In a machine that jets hot acid upwards at a chip, something must centre the chip and its sealing packing over the jet. Datum: the jet's axis, z up from the flat seat.

- The seat is 42 mm across and grows to 43.3 mm when hot. Round it stands a steel guide ring with a 43.5 mm bore, its top at z 2.3.
- The packing is 18 x 18 x 3 mm with 1.5 mm corner radii, and lies on the seat.
- The chip is 24 x 24 x 3.4 mm with 1 mm corner chamfers, and lies on the packing. A presser pushes it down with 38 N, all of which must go into the packing.
- Chip and packing should sit within 0.5 mm of the ring's axis.
- It is lifted out by hand to change chip size.
- About 204 °C; acid if the packing weeps.
- 60 a year for this chip size.

All the clamp force has to reach the packing, so the locator may guide the chip but never carry it. It is a 43.3 mm disc, 4.2 mm high, with two square pockets. The lower one, 18.3 mm, goes right through and holds the packing. The upper one, 24.3 mm, starts at z 2.3, which is 0.7 mm below the chip. Its walls overlap the chip's lower edge by 1.2 mm.

Play is 0.1 mm a side in the ring and 0.15 mm in each pocket, so nothing sits more than 0.25 mm off along either side. The 1.5 mm pocket corners suit a 3 mm cutter. They clear the chip's chamfers by 0.1 mm when it is centred, and stop it after 0.11 mm, just before the pocket's sides would.

I turn it from 304 bar and mill the pockets; plastic would soften or creep at 204 °C. It is passivated, but hot acid will mark it in time, so it counts as a change part. Its rim stands 1.9 mm above the ring for the fingers, but let it cool before lifting it out, and wear acid-proof gloves: at 204 °C it burns at a touch, and acid may cling to it.

The part in CadQuery (millimetres):

```python
"""Package locator."""

import cadquery as cq

LEAD_IN = 0.5  # chamfer round the disc's top rim
COLUMN_BORE = 43.5  # of the guide ring: the seat inside it grows from 42 to 43.3 when hot
GUIDE_PLAY = 0.2
PACKING_W = 18
SAMPLE_W = 24
LOCATOR_H, LOCATOR_STEP, LOCATOR_PLAY, LOCATOR_R = 4.2, 2.3, 0.3, 1.5  # locator and packing are cut to suit each kind of package
LOCATOR_D = COLUMN_BORE - GUIDE_PLAY

part = cq.Workplane("XY").circle(LOCATOR_D / 2).extrude(LOCATOR_H).edges(">Z").chamfer(LEAD_IN)
for w, z in ((PACKING_W, 0), (SAMPLE_W, LOCATOR_STEP)):
    pocket = (
        cq.Workplane("XY")
        .workplane(offset=z)
        .rect(w + LOCATOR_PLAY, w + LOCATOR_PLAY)
        .extrude(LOCATOR_H)
        .edges("|Z")
        .fillet(LOCATOR_R)
    )
    part = part.cut(pocket)

result = part
```
